Between the left side of a cabinet base and its counter runs a visible moulding, 54 mm high and 415 mm long at the case's face. Take the rear corner of that face, at the top of the side, as datum. The side board below is 18 mm thick, starts 1 mm in and runs 391 mm forward from the rear; a 24 mm thick pilaster, flush with the face, stands in front of it. At the front a matching moulding turns the corner at 90°. A 6 mm back panel ends 7.5 mm in from the face. Just in front of it a 24 mm thick cross rail, 54 mm high, ends 30.5 mm in. The counter's screws come down 24 mm in, at 60 and 280 mm from the rear, and reach 17 mm below it. The counter overhangs the face by 30 mm, which limits the projection. About 450 N bears down on the moulding. Visible wood is cherry; 200 a year.

This strip is both ornament and structure, so I make it one solid cherry moulding rather than a thin facing on a hidden rail. It reaches from 8 mm outside the face to 36 mm inside. The outside steps outwards towards the counter, well within the overhang.

One section runs the whole length, as a moulder needs. The front end is mitred at 45° and has an 8 mm dowel hole square to the cut. Two dowel holes in the underside, 10 mm in from the face, meet the middle of the side board.

At the rear, a rebate 6 mm deep takes the back panel. A housing 24.2 mm wide and 6 mm deep takes the cross rail, with 0.5 mm to spare at its end. Two 2.8 mm pilot holes, 18 mm deep, receive the counter's screws. The load is slight: 450 N over about 18 x 385 mm of side board is under 0.1 MPa.

CAD program (CadQuery, mm):

```python
"""Frieze left."""

import cadquery as cq

BUFFET_D = 415
FRIEZE_H = 54
BOARD, PLY, FIT = 18, 6, 0.2  # veneered boards, thin plywood, play in a groove
FRAME, LEDGE = 36, 12  # how far the moulding reaches in, and half the distance of the counter's screws from the face
SETBACK, BACK_REBATE = 1, 12  # a side behind its pilaster's edge
BACK_EDGE = SETBACK + BOARD - BACK_REBATE  # what the rebate leaves of sides and frames
DADO = 6
RAIL_T = 24
DOWEL = (8, 30)
CASE_SCREW = (4, 35)
MITRE_DOWEL = (20, 36)  # in, up
SIDE_DOWEL_REAR = 40
SIDE_DOWEL_FRONT = 80
TOP_SCREWS_X = (-60, -280)
FASCIA = -1.5


def side_length(depth):
    """A moulding along the right side, mitred in front; the origin is the case's rear corner."""
    length = (
        cq.Workplane("YZ")
        .moveTo(FASCIA, 0)
        .lineTo(FASCIA, 20)
        .sagittaArc((-4.5, 23), 0.8)
        .lineTo(-4.5, 25)
        .sagittaArc((-8, 30), 1)
        .lineTo(-8, FRIEZE_H)
        .lineTo(FRAME, FRIEZE_H)
        .lineTo(FRAME, 0)
        .close()
        .extrude(-(depth + FRAME))
    )
    reach = 2 * FRAME
    mitre = (
        cq.Workplane("XY", origin=(-depth, 0, -1))
        .polyline([(-reach, -reach), (reach, reach), (-reach, reach)])
        .close()
        .extrude(FRIEZE_H + 2)
    )
    return length.cut(mitre)


def frieze_side(depth):
    """With the dowel holes, the back's rebate, a rail's housing and the top's pilot holes."""
    inward, up = MITRE_DOWEL
    mitre_dowel = (
        cq.Workplane(cq.Plane(origin=(inward - depth, inward, up), xDir=(1, 1, 0), normal=(1, -1, 0)))
        .circle(DOWEL[0] / 2)
        .extrude(DOWEL[1] / 2 + 1)
    )
    side_dowels = (
        cq.Workplane("XY")
        .pushPoints([(x, SETBACK + BOARD / 2) for x in (-SIDE_DOWEL_REAR, SIDE_DOWEL_FRONT - depth)])
        .circle(DOWEL[0] / 2)
        .extrude(DOWEL[1] / 2 + 1)
    )
    rebate = cq.Workplane("XY", origin=(-PLY, BACK_EDGE, 0)).box(PLY, FRAME, FRIEZE_H, centered=False)
    housing = cq.Workplane("XY", origin=(-PLY - RAIL_T / 2, FRAME - DADO, 0)).box(
        RAIL_T + FIT, DADO, FRIEZE_H, centered=(True, False, False)
    )
    top_screws = (
        cq.Workplane("XY", origin=(0, 0, FRIEZE_H + BOARD))
        .pushPoints([(x, 2 * LEDGE) for x in TOP_SCREWS_X])
        .circle(round(0.7 * CASE_SCREW[0], 1) / 2)
        .extrude(-(CASE_SCREW[1] + 1))
    )
    return (
        side_length(depth)
        .cut(mitre_dowel)
        .cut(side_dowels)
        .cut(rebate)
        .cut(housing)
        .cut(top_screws)
    )


piece = frieze_side(BUFFET_D)

result = piece.mirror("XZ")
```
